- Job: turn pilot air into the push that shifts a valve spool, up to 3 times a second.
- Distances run from the floor of its cylinder, where it rests. The cylinder is 11 mm in diameter and 5.2 mm deep. A recess of 11.2 mm follows to 7.3 mm, then the spool's 7 mm bore.
- Air enters at the corner of the floor, 4.3 mm and more from the axis.
- The spool ends in a spigot 4 mm in diameter and 2.5 mm long. Its shoulder, 6.94 mm across, stands at 7.15 mm at rest.
- Stroke: 3.4 mm away from the floor.
- A bought lip seal, 8 x 11 x 1.5 mm, must keep its lip inside the cylinder throughout.
- Load at 7 bar: 95 mm² x 0.7 = 67 N towards the spool. On return, air and spring press the piston on the floor with 28 N.
- Air without oil, 0 to 45 °C. 200,000 a year.

The seal's place sets the shape. Its groove starts 0.55 mm from the face, so at full stroke the lip is about 4 mm from the floor, still inside the 5.2 mm cylinder.

In front of the groove is a bead of only 9.2 mm. The seal snaps over it, and the corner where air enters stays open. Behind it a 10.6 mm flange, 0.95 mm thick, takes the seal's thrust.

The hub is only 6.5 mm wide, narrowing to 6.4, because it runs 3.25 mm into the 7 mm bore at full stroke. Its end bears on the spool's shoulder: 67 N / 20 mm² = 3.3 MPa, low for acetal. The 3.92 mm socket grips the spigot by 0.08 mm, and in use air on both ends keeps the joint closed.

Injection moulding forms groove and socket together, with two splits for the groove. The socket's core runs on to within 1.6 mm of the gate's hollow, which avoids a thick middle. That hollow is 0.6 mm deep and keeps the gate mark off the cylinder's floor.

The model, in build123d:

```python
"""Piston. The seal snaps over a low bead, and the air presses it on the flange behind. The gate lies in the hollow of the face, clear of the cylinder."""

from build123d import *

CUT = Mode.SUBTRACT
BODY_L = 50
END = BODY_L / 2
STROKE = 3.4
NECK_D = 4
SPIGOT_L = 2.5
LIP_H = 1.5
GUIDE_X = 19.55
GUIDE_W = 3.6
SHOULDER = GUIDE_X + GUIDE_W / 2
CYLINDER_D, CYLINDER_L, PISTON_T, PISTON_BEAD, GATE_WELL = 11, 5.2, 3.1, 9.2, 0.6
PISTON_RING = 1.35
PISTON_GROOVE = 1.6
PISTON_D, PISTON_L = CYLINDER_D - 0.4, END + CYLINDER_L - SHOULDER - STROKE / 2


def turned(profile):
    """A solid of revolution about Z from (radius, height) corners."""
    with BuildPart() as solid:
        with BuildSketch(Plane.XZ):
            Polygon(*profile, align=None)
        revolve(axis=Axis.Z)
    return solid.part


def ring_groove(z, root, width):
    """The room of a groove round Z."""
    return turned([(root / 2, z - width / 2), (root + 1, z - width / 2), (root + 1, z + width / 2), (root / 2, z + width / 2)])


rim, bead, socket = PISTON_D / 2, PISTON_BEAD / 2, NECK_D / 2 - 0.04
with BuildPart() as piston:
    add(turned([(0, GATE_WELL), (1.3, GATE_WELL), (1.6, 0), (2.2, 0), (bead, 0.1), (bead, PISTON_RING), (rim, PISTON_RING), (rim, PISTON_T),
                (3.25, PISTON_T), (3.2, PISTON_L), (socket, PISTON_L), (socket, PISTON_L - SPIGOT_L), (socket - 0.2, 2.2), (0, 2.2)]))
    add(ring_groove(PISTON_RING, CYLINDER_D - 2 * LIP_H, PISTON_GROOVE), mode=CUT)

result = piston.part
```
